- The grip by which a crew member, perhaps gloved, lifts the foam hatch of a small drone off its magnets.
- It comes up through a slot in the hatch, 2.3 x 12.3 mm at the skin and 2.1 x 12.1 mm at the bottom, and goes in from below.
- The foam is 9 mm thick there; the pad under it is 11.8 mm wide and 17.8 mm long at its lower face.
- Pull: 20 N, straight up. The foam crushes by a quarter at about 0.2 MPa.
- Sun, dust and dry grass.
- 300 a year.

Twenty newtons must go into soft foam without tearing it, so the tab pulls on a broad foot from below instead of on glue in the slot. The foot is 10 x 18 mm. Less the slot, it bears on 150 mm², which gives 0.13 MPa, under the foam's limit.

The blade is 2 mm thick and 12 mm wide, which passes the slot's narrow end with 0.05 mm a side. At 21 mm high it stands 12 mm above the skin, enough for a thumb and finger. Three grooves on each face, 0.45 mm deep, stop gloves slipping, and the top corners are rounded by 2 mm.

It is printed in PA12 powder, lying on its side. The pull then runs along the layers and does not peel the blade off its foot.

The part in CadQuery (millimetres):

```python
"""Pull tab. Ribbed tab that comes up through the hatch; origin on top of its foot."""

import cadquery as cq

TAB = (2, 12, 21)
TAB_FOOT = (10, 18, 1.2)
SIDES = (1, -1)                              # the blade's two faces

blade = (
    cq.Workplane("XY")
    .box(*TAB, centered=(True, True, False))
    .edges("|X and >Z")
    .fillet(2)
)
grooves = (
    cq.Workplane("XY")
    .pushPoints([(s * TAB[0] / 2, 0, TAB[2] - 2.8 * k) for s in SIDES for k in (1, 2, 3)])
    .box(0.9, TAB[1] - 3, 1.3)
)
foot = (
    cq.Workplane("XY")
    .workplane(offset=-TAB_FOOT[2])
    .box(*TAB_FOOT, centered=(True, True, False))
)

result = blade.cut(grooves).union(foot)
```
